- Body of a pneumatic gripper: it guides two jaws, forms the air cylinder and carries the load to the machine.
- Datum: middle of the jaw face; X along the jaws, Y to the front, Z toward the machine.
- Jaws: neck 11.95 mm wide, rib 22 mm wide from Z 6.025 to 15.975. Each slides 8 mm outward.
- Piston: nominal bore 35 mm, axis at Y -1, parallel to Z, 10 mm of travel. Its seal must pass an air opening undamaged when the piston is fitted.
- Machine: face at Z 58, M5 at X ±26.5, Y ±16, and 4 mm dowels at X ±26.5, Y 0. M4 cap screws from the jaw face fit through the same four holes. It can also sit on the back: M5 cap screws from the front at X ±26.5, Z 27.2, and 4 mm dowels at X ±20, Z 27.2.
- Air: M5 ports at X ±20.5, Z 38, front and back, or hoseless through the base at X ±20.5, Y -12.5. The +X side opens, the -X side closes.
- Wedge between piston and jaws: 30 x 11.6 mm, from Z 11.5 to 18 with the jaws closed, on a 10 mm rod.
- Rod gland: 34.03 mm, pressed in on to the roof at Z 20.6, with a 14 mm hub and an O-ring 14 x 1.5 under it.
- Base cover: 46.4 x 41.6 x 3.5 mm, with a 35.68 mm spigot; four M4 at X ±15, Y ±16.5.
- Top plate: 27 x 28 x 2 mm, half sunk in the jaw face; four M3 at X ±9, Y ±10.
- Trip dogs, which ride in the jaws: 7.9 mm wide up to Z 17.5, with a 5 mm foot up to Z 19.5.
- Sensor mounts on the ends at X ±33: M2.5 at Y -6.2, Z 30 and 38. Each holds an M8 switch at X ±38.3, Y 0.
- Grease nipples: M4 at Z 12, X 15.5 in front and X -15.5 at the back.
- Two 4 mm round switches in the front, at X ±3.75, Y 19.4.
- Loads: 8 bar; 900 N pulling each jaw out.
- Clean, dry indoor use, greased guide.
- 1,000 a year.

The guide and the cylinder must stay in line, so both are cut in one block. At 1,000 a year I mill it from 7075-T6 bar, hard anodise it for the sliding jaws, and hone the bore afterwards.

The T-slot has a 12 mm neck and lips 6 mm thick, or 5 mm in the shallow recess at the middle. Beside the ribs it is 22.6 mm wide, which leaves 0.3 mm a side for grease. The guide section is 81 mm long and the cylinder section 66 mm.

With the bore's axis at Y -1, 1.2 mm of wall remains between bore and switch grooves, and 0.8 mm at the wider mouth. At 8 bar the hoop stress at the mouth is about 0.8 x 17.9 / 0.8 = 18 MPa.

The cylinder's mouth widens to 35.8 mm. The air window for opening is cut there, so on its way in the piston seal passes it without touching, then closes on a 30° ramp. The other window lies at the far end of the bore.

The model, in CadQuery:

```python
"""Housing."""

import math
import cadquery as cq

PITCH = {2.5: 0.45, 3: 0.5, 4: 0.7, 5: 0.8}  # ISO metric coarse
DRILL_POINT = 140
LEAD = 0.3  # chamfer at mouths and edges
RAMP = 30  # lead-in that a seal passes, degrees from its axis
LENGTH, WIDTH, HEIGHT = 81, 42, 58
GUIDE_HEIGHT, CYLINDER_LENGTH = 25, 66
CORNER_R, FACE_CHAMFER = 2, 0.5
RUN_OUT = 2  # the chamfer round the guide section's step ends short of the wall
NECK_WIDTH, RIB_WIDTH = 12, 22
RIB_Z, FLOOR_Z = 6, 16
SLOT_WIDTH = RIB_WIDTH + 0.6  # the gap beside the ribs holds grease
POCKET_LENGTH, POCKET_R, POCKET_Z = 33, 3.2, 18.4  # room for the wedge
CYLINDER_Y = -1  # behind the middle, which leaves a wall under the switch grooves
BORE, ROOF_Z = 35, 20.6
MOUTH, MOUTH_Z, MOUTH_LEAD = 35.8, 49.5, 0.4
GLAND_SEAT, GLAND_SEAT_Z = 34, 26.2
GLAND_SEAL_SEAT = 18
GLAND_SEAL_DEPTH = 1.15
HUB_HOLE, HUB_HOLE_Z = 14.4, 18
ROD_WAY = 11  # lets the rod in through the neck of the slot
MOUNT_X, MOUNT_Y = 26.5, 16
MOUNT_THREAD, MOUNT_THREAD_DEPTH = 5, 10
MOUNT_COUNTERBORE, MOUNT_COUNTERBORE_DEPTH = 7.5, 18
SIDE_Z, SIDE_HOLE = 27.2, 5.3
SIDE_COUNTERBORE, SIDE_COUNTERBORE_DEPTH = 9.5, 10
DOWEL = 4
DOWEL_HOLE = DOWEL - 0.02  # reamed P7 for the m6 pins
BASE_DOWEL_DEPTH = 9
BACK_DOWEL_DEPTH = 7
BACK_DOWEL_X = 20
DOWEL_PILOT, DOWEL_RELIEF = 3.4, 1.5  # drilled beyond the pin, which stops on the step
PORT_X, PORT_Z = 20.5, 38
PORT_THREAD, PORT_THREAD_DEPTH, PORT_DRILL_DEPTH = 5, 6.5, 7.8
BASE_PORT_Y = -12.5
CROSS_DRILLING, PORT_DRILLING = 3, 2.5
UPRIGHT_DRILLING, UPRIGHT_Y, CLOSE_UPRIGHT_Z = 3.1, 2, 30
BALL, BALL_SUNK = 3.5, 0.1  # pressed on to a step in each upright drilling, and backed by the cover
BALL_SEAT, BALL_SEAT_DEPTH = BALL - 0.03, BALL_SUNK + (BALL + math.sqrt(BALL ** 2 - UPRIGHT_DRILLING ** 2)) / 2
WINDOW_D, WINDOW_X = 16, 13  # cut from the bore into the upright drillings
OPEN_WINDOW, CLOSE_WINDOW = (49.7, 51.2), (26.5, 31)  # in the mouth, and beyond the guide ring's travel
PORT_SEAL_SEAT = 5
PORT_SEAL_ROOM = 0.75
PILOT_LENGTH = 0.6
GROOVE_X, GROOVE_WIDTH, GROOVE_END_Z = 3.75, 3.2, 14.5
GROOVE_DEPTH, GROOVE_R = 3.3, 1.5
C_SLOT_D, C_SLOT_Y = 4.1, WIDTH / 2 - 1.6  # C-slot for 4 mm round switches, which clamp under its lips
C_SLOT_LENGTH = 31  # it passes the magnet's whole travel, and ends at the drill's reach
NIPPLE_X = 15.5
NIPPLE_Z = 12
NIPPLE_THREAD = 4
COVER_LENGTH = 46.4
COVER_THICKNESS = 3.5
COVER_PLAY = 0.2
COVER_SCREW = 4
COVER_SCREW_X, COVER_SCREW_Y = 15, 16.5
SEAT_Z = HEIGHT - COVER_THICKNESS - 0.1  # the cover never stands proud of the mounting lands
PLATE_LENGTH, PLATE_WIDTH, PLATE_R = 27, 28, 4.5
PLATE_RECESS = 1
PLATE_PLAY = 0.2
PLATE_SCREW = 3
PLATE_SCREW_X, PLATE_SCREW_Y = 9, 10
JAW_OUTER_X = LENGTH / 2
JAW_LEAD = 0.5
DOG_Z = 13.5
DOG_LENGTH = 13.5
DOG_IN = 2
DOG_GROOVE_X = JAW_OUTER_X - DOG_LENGTH - DOG_IN
DOG_HEEL = 4
DOG_FOOT = 6
DOG_FOOT_WIDTH = 5
CHANNEL_WIDTH, CHANNEL_X, CHANNEL_Z = 8.6, DOG_GROOVE_X + 0.5, DOG_Z + DOG_HEEL + 0.4
FOOT_WAY, LEDGE_Z = DOG_FOOT_WIDTH + 0.4, DOG_Z + DOG_FOOT + 0.5
SENSOR_Z = 34
SENSOR_OFFSET = 5.3
SENSOR_SCREW = 2.5
SENSOR_SCREW_Y, FIXING_PITCH = 6.2, 8
FIXING_THREAD_DEPTH = 4.8
FIXING_DRILL_DEPTH = 6
TIP_ROOM, TIP_ROOM_DEPTH = 3.2, 3  # in the housing, for the clamp screw, which uses its whole thread
SENSOR_X = CYLINDER_LENGTH / 2 + SENSOR_OFFSET
SIGNS = (1, -1)
MOUNT_HOLES = [(i * MOUNT_X, j * MOUNT_Y) for i, j in ((1, 1), (-1, 1), (-1, -1), (1, -1))]
COVER_HOLES = [(i * COVER_SCREW_X, j * COVER_SCREW_Y) for i, j in ((1, 1), (-1, 1), (-1, -1), (1, -1))]
PLATE_HOLES = [(i * PLATE_SCREW_X, j * PLATE_SCREW_Y) for i, j in ((1, 1), (-1, 1), (-1, -1), (1, -1))]
BASE_DOWELS = [(i * MOUNT_X, 0) for i in SIGNS]
BASE_PORTS = [(i * PORT_X, BASE_PORT_Y) for i in SIGNS]
C_SLOTS = [(i * GROOVE_X, C_SLOT_Y) for i in SIGNS]
FIXING_HOLES = [(-SENSOR_SCREW_Y, i * FIXING_PITCH / 2) for i in SIGNS]  # y and z in the sensor mount
COVER_THREAD_DEPTH, COVER_DRILL_DEPTH = 10, 12
PLATE_THREAD_DEPTH, PLATE_DRILL_DEPTH = 3.75, 4.5  # blind and flat-bottomed: the lips' running faces stay whole
NIPPLE_THREAD_DEPTH = 6.5


def facing(point, normal):
    """A place on a face, with its Z out of the metal."""
    return cq.Plane(origin=point, normal=normal).location


def on_side(side, x, z, out=0):
    """A place on the housing's front (side 1) or back (side -1)."""
    return facing((x, side * (WIDTH / 2 + out), z), (0, side, 0))


def on_top(points, z):
    """Places at one height, with their Z up."""
    return [cq.Location((x, y, z)) for x, y in points]


def at(places, tool):
    """The tool, repeated at each place."""
    return tool.newObject([tool.val().moved(place) for place in places])


def core(size):
    return size - PITCH[size]


def point_length(d):
    return d / 2 / math.tan(math.radians(DRILL_POINT / 2))


def ramp_length(lead):
    return lead / math.tan(math.radians(RAMP))


def bored(d, depth, lead=0, lead_depth=None, point=0):
    """A flat-bottomed hole, down from the origin, unless it has a point."""
    profile = cq.Workplane("XZ").lineTo(d / 2 + lead, 0)
    if lead:
        profile = profile.lineTo(d / 2, -(lead_depth or lead))
    return (
        profile.lineTo(d / 2, -depth)
        .lineTo(0, -depth - point)
        .close()
        .revolve(360, (0, 0, 0), (0, 1, 0))
    )


def drilled(d, depth):
    """A hole that ends in the drill's point."""
    return bored(d, depth, point=point_length(d))


def tapped(size, depth, drill_depth):
    return drilled(core(size), drill_depth).union(bored(size, depth))


def dowel_hole(depth):
    return drilled(DOWEL_PILOT, depth + DOWEL_RELIEF).union(bored(DOWEL_HOLE, depth, LEAD))


# Guide section and cylinder section
housing = (
    cq.Workplane()
    .rect(LENGTH, WIDTH)
    .extrude(GUIDE_HEIGHT)
    .edges("|Z")
    .fillet(CORNER_R)
    .faces("<Z")
    .edges()
    .chamfer(FACE_CHAMFER)
    .faces(">Z")
    .edges()
    .chamfer(LEAD)
)
step = (
    cq.Workplane(origin=(0, 0, GUIDE_HEIGHT))
    .rect(CYLINDER_LENGTH + 2 * RUN_OUT, WIDTH)
    .extrude(-LEAD)
)
cylinder = (
    cq.Workplane(origin=(0, 0, GUIDE_HEIGHT))
    .rect(CYLINDER_LENGTH, WIDTH)
    .extrude(HEIGHT - GUIDE_HEIGHT)
    .edges("|Z")
    .chamfer(LEAD)
    .faces(">Z")
    .edges()
    .chamfer(LEAD)
)
housing = housing.union(step).union(cylinder)
housing = housing.cut(
    cq.Workplane(origin=(0, 0, SEAT_Z))
    .rect(COVER_LENGTH + COVER_PLAY, 2 * WIDTH)
    .extrude(HEIGHT - SEAT_Z)
)

# Plate recess, T-slot, wedge pocket, and the ways for dogs and switches
housing = housing.cut(
    cq.Workplane()
    .rect(PLATE_LENGTH + PLATE_PLAY, PLATE_WIDTH + PLATE_PLAY)
    .extrude(PLATE_RECESS)
    .edges("|Z")
    .fillet(PLATE_R)
)
housing = (
    housing.faces("<Z")
    .edges(cq.selectors.BoxSelector((-PLATE_LENGTH / 2 - 1, -PLATE_WIDTH / 2 - 1, -1),
                                    (PLATE_LENGTH / 2 + 1, PLATE_WIDTH / 2 + 1, 1)))
    .chamfer(LEAD)
)
housing = housing.cut(cq.Workplane().rect(LENGTH, NECK_WIDTH).extrude(FLOOR_Z))
# lead-ins of the neck
housing = housing.cut(
    cq.Workplane().rarray(LENGTH, NECK_WIDTH, 2, 2).polygon(4, 2 * JAW_LEAD).extrude(RIB_Z)
)
housing = housing.cut(
    cq.Workplane(origin=(0, 0, RIB_Z)).rect(LENGTH, SLOT_WIDTH).extrude(FLOOR_Z - RIB_Z)
)
# chamfers of the lips
housing = housing.cut(
    cq.Workplane("YZ")
    .pushPoints([(side * NECK_WIDTH / 2, RIB_Z) for side in SIGNS])
    .polygon(4, 2 * LEAD)
    .extrude(LENGTH / 2, both=True)
)
housing = housing.cut(
    cq.Workplane(origin=(0, 0, FLOOR_Z))
    .rect(POCKET_LENGTH, NECK_WIDTH)
    .extrude(POCKET_Z - FLOOR_Z)
    .edges("|Z")
    .fillet(POCKET_R)
)
housing = housing.cut(bored(ROD_WAY, POCKET_Z).translate((0, CYLINDER_Y, POCKET_Z)))
for width, end_x, z_from, z_to in ((CHANNEL_WIDTH, CHANNEL_X, FLOOR_Z, CHANNEL_Z), (FOOT_WAY, CHANNEL_X, CHANNEL_Z, LEDGE_Z),
                                   (CHANNEL_WIDTH, SENSOR_X, LEDGE_Z, GUIDE_HEIGHT)):
    housing = housing.cut(
        cq.Workplane(origin=(0, 0, z_from))
        .pushPoints([(i * LENGTH / 2, 0) for i in SIGNS])
        .slot2D(LENGTH - 2 * end_x + width, width)
        .extrude(z_to - z_from)
    )

# Mouth, cylinder bore, gland seat and roof
for d, top, bottom, lead in ((MOUTH, SEAT_Z, MOUTH_Z, MOUTH_LEAD), (BORE, MOUTH_Z, GLAND_SEAT_Z, (MOUTH - BORE) / 2)):
    housing = housing.cut(bored(d, top - bottom, lead, ramp_length(lead)).translate((0, CYLINDER_Y, top)))
housing = housing.cut(
    bored(GLAND_SEAT, GLAND_SEAT_Z - ROOF_Z, (BORE - GLAND_SEAT) / 2).translate((0, CYLINDER_Y, GLAND_SEAT_Z))
)
housing = housing.cut(bored(GLAND_SEAL_SEAT, GLAND_SEAL_DEPTH).translate((0, CYLINDER_Y, ROOF_Z)))
housing = housing.cut(bored(HUB_HOLE, ROOF_Z - HUB_HOLE_Z).translate((0, CYLINDER_Y, ROOF_Z)))

# Air: ports, cross drillings, upright drillings and the windows into the bore
places = [on_side(side, i * PORT_X, PORT_Z) for side in SIGNS for i in SIGNS]
housing = housing.cut(at(places, tapped(PORT_THREAD, PORT_THREAD_DEPTH, PORT_DRILL_DEPTH)))
places = [on_side(1, i * PORT_X, PORT_Z) for i in SIGNS]
housing = housing.cut(at(places, bored(CROSS_DRILLING, WIDTH)))
places = on_top(BASE_PORTS, SEAT_Z)
housing = housing.cut(at(places, drilled(PORT_DRILLING, SEAT_Z - PORT_Z)))
housing = housing.cut(at(places, bored(PORT_SEAL_SEAT, PILOT_LENGTH + PORT_SEAL_ROOM)))
for i, end_z, (low, high) in ((1, PORT_Z, OPEN_WINDOW), (-1, CLOSE_UPRIGHT_Z, CLOSE_WINDOW)):
    upright = drilled(UPRIGHT_DRILLING, SEAT_Z - end_z).union(bored(BALL_SEAT, BALL_SEAT_DEPTH, LEAD / 2))
    housing = housing.cut(upright.translate((i * PORT_X, UPRIGHT_Y, SEAT_Z)))
    housing = housing.cut(bored(WINDOW_D, high - low).translate((i * WINDOW_X, UPRIGHT_Y, high)))

# Mounting holes and dowel holes
housing = housing.cut(at(on_top(MOUNT_HOLES, HEIGHT), tapped(MOUNT_THREAD, MOUNT_THREAD_DEPTH, HEIGHT)))
places = [facing((x, y, 0), (0, 0, -1)) for x, y in MOUNT_HOLES]
housing = housing.cut(at(places, bored(MOUNT_COUNTERBORE, MOUNT_COUNTERBORE_DEPTH, LEAD)))
places = [on_side(1, i * MOUNT_X, SIDE_Z) for i in SIGNS]
housing = housing.cut(at(places, bored(SIDE_HOLE, WIDTH)))
housing = housing.cut(at(places, bored(SIDE_COUNTERBORE, SIDE_COUNTERBORE_DEPTH, LEAD)))
housing = housing.cut(at(on_top(BASE_DOWELS, HEIGHT), dowel_hole(BASE_DOWEL_DEPTH)))
places = [on_side(-1, i * BACK_DOWEL_X, SIDE_Z) for i in SIGNS]
housing = housing.cut(at(places, dowel_hole(BACK_DOWEL_DEPTH)))

# Threads for cover, plate, sensor mounts and grease nipples
housing = housing.cut(at(on_top(COVER_HOLES, SEAT_Z), tapped(COVER_SCREW, COVER_THREAD_DEPTH, COVER_DRILL_DEPTH)))
places = [facing((x, y, PLATE_RECESS), (0, 0, -1)) for x, y in PLATE_HOLES]
housing = housing.cut(at(places, bored(core(PLATE_SCREW), PLATE_DRILL_DEPTH)))
housing = housing.cut(at(places, bored(PLATE_SCREW, PLATE_THREAD_DEPTH)))
places = [facing((i * CYLINDER_LENGTH / 2, y, SENSOR_Z + z), (i, 0, 0)) for i in SIGNS for y, z in FIXING_HOLES]
housing = housing.cut(at(places, tapped(SENSOR_SCREW, FIXING_THREAD_DEPTH, FIXING_DRILL_DEPTH)))
places = [facing((i * CYLINDER_LENGTH / 2, SENSOR_SCREW_Y, SENSOR_Z), (i, 0, 0)) for i in SIGNS]
housing = housing.cut(at(places, drilled(TIP_ROOM, TIP_ROOM_DEPTH)))
places = [on_side(side, side * NIPPLE_X, NIPPLE_Z) for side in SIGNS]
housing = housing.cut(at(places, tapped(NIPPLE_THREAD, NIPPLE_THREAD_DEPTH, WIDTH / 2 - NECK_WIDTH / 2)))

# Grooves for the magnetic switches
channel = (
    cq.Workplane()
    .box(GROOVE_WIDTH, 4 * GROOVE_DEPTH, HEIGHT, centered=(True, False, False))
    .edges()
    .fillet(GROOVE_R)
)
places = on_top([(i * GROOVE_X, WIDTH / 2 - GROOVE_DEPTH) for i in SIGNS], GROOVE_END_Z)
housing = housing.cut(at(places, channel))
housing = housing.cut(at(on_top(C_SLOTS, SEAT_Z), drilled(C_SLOT_D, C_SLOT_LENGTH)))

result = housing
```
